Our carrier's bought wheel hubs bolt to the ends of welded axle arms. You're designing the end piece of the arm that receives the hub.

The hub's flange is 510 mm across and 30 mm thick, with ten 22 mm holes on a 460 mm circle. It centres on a spigot of 159.9 mm diameter, 15 mm long. Behind your part the arm is a steel box, 340 mm wide and 250 mm high, on the same axis. A 54 mm drive shaft turns through the middle.

The wheel presses up with 230 kN, 373 mm outside the joint, and with 390 kN when a container is dropped on the deck. Drive adds about 10 kN m of torque. The joint's face must be square to the axle once the arm is finished. Road dirt and salt. Annual quantity: 160.

390 kN at 373 mm is 145 kN m. On ten bolts round a 460 mm circle the worst one sees 4 × 145 / (10 × 0.46) = 126 kN. An M20 of class 10.9 can be tightened to about 160, so the joint stays shut.

The bolts need good threads, and nuts would be hard to reach behind. So the part is a 45 mm thick disc of S355, flame-cut to 510 mm and tapped M20 right through. An M20 × 70 bolt leaves 40 mm in the thread, two diameters. The arm's box reaches 211 mm from the centre at its corners, and the threads begin at 220, so they miss it.

The middle is a 160 mm bore, 0.1 mm over the hub's spigot, with a small chamfer at the outer face to lead it in. In a drop the spigot takes what the bolts' friction can't hold.

Welding the box on distorts the disc. Its face is therefore ground and its bore finished afterwards.

The part in build123d (millimetres):

```python
"""Axle flange."""

import math
from functools import cache
from build123d import *

HUB_PCD = 460
HUB_BOLT_COUNT = 10
AXLE_FLANGE_D = 510
AXLE_FLANGE_T = 45
SPIGOT_D = 160
LEAD_IN = 0.8


def holes(d, points):
    with Locations(*points):
        Circle(d / 2, mode=Mode.SUBTRACT)


def circle_of(pcd, count, start=0.0):
    return [(pcd / 2 * math.cos(a), pcd / 2 * math.sin(a)) for a in (math.radians(start + 360 * k / count) for k in range(count))]


def lead_in(d, places):
    """Chamfers the mouths of bores; each place's z points out of its bore."""
    with Locations(*places):
        Cone(d / 2 - LEAD_IN, d / 2 + LEAD_IN, 2 * LEAD_IN, align=(Align.CENTER, Align.CENTER, Align.MAX), mode=Mode.SUBTRACT)


HUB_BOLTS = circle_of(HUB_PCD, HUB_BOLT_COUNT, 180 / HUB_BOLT_COUNT)


@cache
def make_axle_flange():
    """z = 0 is the face welded to the arm; the hub sits on the other. That one is ground parallel to the arm's far end, and the bore finished, after welding."""
    with BuildPart() as flange:
        with BuildSketch():
            Circle(AXLE_FLANGE_D / 2)
            Circle(SPIGOT_D / 2, mode=Mode.SUBTRACT)
            holes(20, HUB_BOLTS)
        extrude(amount=AXLE_FLANGE_T)
        lead_in(SPIGOT_D, [Pos(0, 0, AXLE_FLANGE_T)])
    return flange.part


result = make_axle_flange()
```
